A bag gripper has two swinging bars with needles. Each bar turns in two of these parts, which hang from the gripper's frame. Four per gripper make 400 a year.

Measured from the bar's axis:
- The frame is a flat 15 mm plate, its underside 87 mm above the axis, its edge 15 mm outside it. Screws can come through it from above.
- The bar's 12 mm journal runs in a flanged plastic bush, 14 mm outside and 12 mm long with its 1 mm flange.
- A comb that strips off the bag rests 22 mm below the axis.
- At every bag the axis is pulled sideways, square to the bar, with up to 1.0 kN, for 2 million bags.
- The gripper's weight counts against the robot's load.

The sideways pull at the end of an 87 mm arm is what sizes this part: 1,000 N x 87 mm = 87 Nm where it meets the frame. So the wide side of the section lies along the pull. It is 28 mm, which just fits inside the frame's edge, and 12 mm thick to suit the bush.

Two M5 holes in the top end, 14 mm apart, weaken it a little; there the stress is 87,000 / 1,430 = 61 MPa. For 6061-T6 that is modest, but with 2 million pulls the screwed joint has to be proved by test.

The nearest common flat bar is 30 x 12 mm, so each piece is sawn off, milled to 28 mm wide and 103 mm long, tapped, and reamed to 14 mm for the bush. Below the bush 9 mm of metal remains, and the end stays 6 mm above the resting comb. Aluminium keeps the gripper light.

The model, in OpenSCAD:

```openscad
// Hanger.

$fn = 96;
eps = 0.01;

PITCH = 0.8;  // M5
LEAD_IN = 0.5;

FRAME_Z = -117;
NEEDLE_Z = -204;
HANGER_T = 12;
HANGER_W = 28;
HANGER_HOLES = [[0, -7], [0, 7]];
BUSH_D = 14;

// Places on a face that looks up; each place's z points out of the work.
module on_top(points, z = 0) {
    for (p = points)
        translate([p[0], p[1], z])
            children();
}

module on_front(points, x = 0) {
    for (p = points)
        translate([x, p[0], p[1]])
            rotate([0, 90, 0])
                children();
}

module block(xs, ys, zs) {
    translate([xs[0], ys[0], zs[0]])
        cube([xs[1] - xs[0], ys[1] - ys[0], zs[1] - zs[0]]);
}

module drill(d, depth) {
    translate([0, 0, -depth])
        cylinder(d = d, h = depth + eps);
}

module tap_blind(m, pitch, depth) {
    drill(m, depth);
    drill(m - pitch, depth + 3 * pitch);
}

// The lead-in at a bore's mouth.
module countersink(d) {
    translate([0, 0, -2 * LEAD_IN])
        cylinder(r1 = d / 2 - LEAD_IN, r2 = d / 2 + LEAD_IN + eps, h = 2 * LEAD_IN + eps);
}

module hanger() {
    difference() {
        block([-HANGER_T / 2, HANGER_T / 2],
              [-HANGER_W / 2, HANGER_W / 2],
              [-16, FRAME_Z - NEEDLE_Z]);
        on_front([[0, 0]], HANGER_T / 2) {
            drill(BUSH_D, HANGER_T + eps);
            countersink(BUSH_D);
        }
        on_top(HANGER_HOLES, FRAME_Z - NEEDLE_Z)
            tap_blind(5, PITCH, 12);
    }
}

hanger();
```
